Piston and rod of a toy air cylinder with a 13 mm bore. Two rubber cup seals sit back to back on the piston, 2 mm apart. Each is 3.5 mm high and has a 3.6 mm hole, which widens to 5.2 mm from 2.5 mm above its base; something must keep the seals from creeping off. The rod is 4 mm and runs through an O-ring. Its tip lies 42.2 mm from the piston's middle and pushes into an end piece, where a bead of 3.76 mm bore, between 1.5 and 2.4 mm from the tip, has to hold it. The rod pushes and pulls with up to 50 N. The maker needs 90,000 a year, and the seals must not leak along the rod.

One moulding in acetal does both jobs and saves a joint inside the cylinder. The piston is a band 2 mm thick and 12.7 mm across, which leaves the sealing to the rubber. On each side a collar of 5 mm diameter stands 2.5 mm above the band. The seal is stretched over its tapered end, and the collar then sits in the seal's recess and keeps it down.

Near the tip, a groove 0.35 mm deep takes the bead. The neck there is 3.3 mm across, so 50 N gives 5.8 MPa. As a strut, the whole 46 mm length buckles only at about 160 N.

A parting line along the rod would cut a path under the O-ring. So the mould's halves form only the piston, two jaws the groove, and a one-piece sleeve the rod.

CAD program (OpenSCAD, mm):

```openscad
// Piston rod. Each piston seal is stretched over a collar, which keeps it against the band.

$fn = 96;

AXLE = 4;  // the rod's diameter
BORE = 13;
BAND = 2;
SEAL_HIGH = 3.5;
SEAL_GRIP = 2.5;
COLLAR_D = 5;
ROD_TO_EYE = 45;
EYE_FLOOR = 2.8;

ROD_TIP = ROD_TO_EYE - EYE_FLOOR;
ROD_GROOVE = [1.4, 2.6, 0.35];  // from the tip to its two sides, and its depth

r = AXLE / 2;
band = BORE / 2 - 0.15;
collar = COLLAR_D / 2;
seat = BAND / 2 + SEAL_GRIP;
end = BAND / 2 + SEAL_HIGH - 0.3;
near = ROD_GROOVE[0];
far = ROD_GROOVE[1];
deep = ROD_GROOVE[2];
half = [[band, BAND / 2], [r, BAND / 2], [r, seat], [collar, seat], [collar, seat + 0.3], [r, end]];

module rod() {
    rotate_extrude()
        polygon([
            [0, -end],
            each [for (i = [len(half) - 1 : -1 : 0]) [half[i][0], -half[i][1]]],
            each half,
            [r, ROD_TIP - far],
            [r - deep, ROD_TIP - far + 0.2],
            [r - deep, ROD_TIP - near - 0.1],
            [r, ROD_TIP - near],
            [r, ROD_TIP - 0.5],
            [r - 0.5, ROD_TIP],
            [0, ROD_TIP]
        ]);
}

rod();
```
